Where a robot's harness enters and leaves its hollow swivel axis, it must be held so that the twist stays between the two places. One of these parts does the holding at each end, so we need 1,600 a year for 800 robots. Datum: the axis, with Z up from the mounting face; mm. Two M3 threads lie at X 14.75, Y ±25.5. The bundle, 16 wide and 10 deep, runs along Z with its flat side at X 7 and the rest toward −X. A 4.8 wide cable tie goes round it at Z 16 and must not slip off the end. The leads lie against the part and flex with every swing. Allow for a 40 N tug at the tie. It works inside a closed housing.

Two screws at one side of the axis and a bundle standing beside them ask for an angle: a foot on the face and a tongue up to the tie. Laser-cut, bent DC01 sheet of 1.5 mm does this cheaply, and zinc protects it.

The tongue is 14 mm wide, with its face at X 7, so the bundle lies near the axis and twists rather than swings. A head 18 mm wide, from Z 20 to 24, keeps the tie on. Tumbling breaks the edges that the leads lie on.

A 40 N tug at Z 16 bends the tongue's root with about 40 × 14.5 = 580 N mm. Its section modulus is 14 × 1.5² / 6 = 5.25 mm³, which gives 110 MPa, below the sheet's yield.

The foot is 10 mm wide, and is cut back beside the tongue so that the bend can sit partly within it.

The model, in CadQuery:

```python
"""S tie bracket."""

import math
import cadquery as cq

clear = {3: 3.4, 4: 4.5, 5: 5.5, 6: 6.6, 8: 9, 10: 12}


def polar(r, angle):
    return r * math.cos(math.radians(angle)), r * math.sin(math.radians(angle))


def ring(d, count, start=0):
    return [polar(d / 2, start + 360 * k / count) for k in range(count)]


shaft = 45


def guard_spots(shaft):
    return ring(shaft + 14, 3, 60)


def patch(length, width, corner, thick, x=0, y=0):
    """A plate with round corners."""
    return (
        cq.Workplane("XY", origin=(x, y, 0))
        .rect(length, width)
        .extrude(thick)
        .edges("|Z")
        .fillet(corner)
    )


# An angle on two M3 screws beside the hollow axis; the harness is tied to its tongue, near the axis. Z starts under its foot.
face = 7  # of the tongue, from the axis
tongue = 14
thick, foot, height = 1.5, 10, 24
tongue_head = 4

spots = guard_spots(shaft)[::2]
heel = face + 2 * thick  # Where the bend starts.
head = (tongue + 4, tongue_head)  # Keeps the tie on the tongue.

# The foot, and the relief that the bend is let into.
x, y = spots[0]
part = patch(foot, 2 * y + foot, 4, thick, x).cut(
    patch(10, tongue + 4, 0.9, thick, heel - 4)
)

bend = (
    cq.Workplane("XZ")
    .moveTo(heel + 2, 0)
    .lineTo(heel, 0)
    .tangentArcPoint((face, 2 * thick), relative=False)
    .lineTo(face, height - 1)
    .lineTo(face + thick, height - 1)
    .lineTo(face + thick, 2 * thick)
    .tangentArcPoint((heel, thick), relative=False)
    .lineTo(heel + 2, thick)
    .close()
    .extrude(tongue / 2, both=True)
)

tie_head = (
    cq.Workplane("YZ", origin=(face, 0, height - tongue_head / 2))
    .rect(*head)
    .extrude(thick)
    .edges("|X")
    .fillet(1)
)

holes = cq.Workplane("XY").pushPoints(spots).circle(clear[3] / 2).extrude(thick)

result = part.union(bend).union(tie_head).cut(holes)
```
